A magnetic sensor reads the steering angle of a tricycle from below an upright shaft. Its circuit board needs a weatherproof box. Two a year.

Datum: the shaft's axis at its foot; the road is 98 mm below.

- A magnet 8 mm across sticks out 1.2 mm below the foot. The board's upper face must lie within 4 mm of it.
- Board: 36 × 36 × 1.6 mm, holes on a 28 mm square, held from below by 2.2 × 6.5 mm tapping screws.
- A steering arm sweeps 2 mm above the foot's level; a rod joint passes 60 mm from the axis, and its rod 43 mm at full lock.
- Mount: the underside of a fixed bar, 2 mm below the foot, with two M5 threads 20 mm apart, 52 mm behind the axis.
- Cable: through an M12 gland on the left, seen from the front.
- Spray and stones.

To keep water out, the roof has to pass between magnet and board, in steps of a millimetre: 0.8 mm of air, a 1.2 mm roof and 1.8 mm down to the board make 3.8 mm. Nylon does not disturb the magnet's field.

PA12 printed from powder gives thin roof, bosses and mounting ear in one piece, with no mould for two a year. A coat of clear sealer closes its pores.

The box is 58 mm square and 34 mm high with 2.5 mm walls, open below for a screwed lid. That leaves room for the board and the gland's nut, and clears the joint and its rod.

The board's screws need bores 5.5 mm deep, more than roof and boss offer below. The four bosses therefore rise 3.5 mm above the roof, beside the shaft and 0.5 mm under the arm. Each keeps 1 mm of closed end, so no screw opens a leak.

An ear 8 mm thick reaches back to the two M5 screws.

The part in CadQuery (millimetres):

```python
"""Encoder housing."""

import cadquery as cq

ENCODER_W = 58
ENCODER_H = 34
ENCODER_POST = 52
ENCODER_BOSSES = [(x, y) for x in (-14, 14) for y in (-14, 14)]
ENCODER_WALL = 1.2
ENCODER_DROP = 3
ENCODER_LID_SCREWS = [(x, y) for x in (-24, 24) for y in (-24, 24)]
ENCODER_GLAND_Z = -20


def block(x0, x1, y0, y1, z0, z1, r):
    return (
        cq.Workplane("XY", origin=((x0 + x1) / 2, (y0 + y1) / 2, z0))
        .rect(x1 - x0, y1 - y0)
        .extrude(z1 - z0)
        .edges("|Z")
        .fillet(r)
    )


def slab(w, deep, z0, z1, r):
    return block(-w / 2, w / 2, -deep / 2, deep / 2, z0, z1, r)


def discs(d, z0, z1, spots):
    return cq.Workplane("XY", origin=(0, 0, z0)).pushPoints(spots).circle(d / 2).extrude(z1 - z0)


def make_encoder_housing():
    """Hangs under the upright shaft, open below; z = 0 is the roof's upper face, 2 mm below the shaft's foot, and y points back."""
    w, h = ENCODER_W, ENCODER_H
    gland = cq.Workplane("YZ").center(0, ENCODER_GLAND_Z).circle(12.4 / 2).extrude(-w)
    return (
        slab(w, w, -h, 0, 4)
        .cut(slab(w - 5, w - 5, -h, -ENCODER_WALL, 2))
        .union(block(-20, 20, w / 2 - 1, ENCODER_POST + 10, -8, 0, 3))
        .union(discs(9, -h, -ENCODER_WALL, ENCODER_LID_SCREWS))
        .union(discs(6, -ENCODER_DROP, 3.5, ENCODER_BOSSES))
        .cut(discs(2.3, -h, -h + 12, ENCODER_LID_SCREWS))
        .cut(discs(1.7, -ENCODER_DROP, 2.5, ENCODER_BOSSES))
        .cut(discs(5.5, -8, 0, [(x, ENCODER_POST) for x in (-10, 10)]))
        .cut(gland)
    )


result = make_encoder_housing()
```
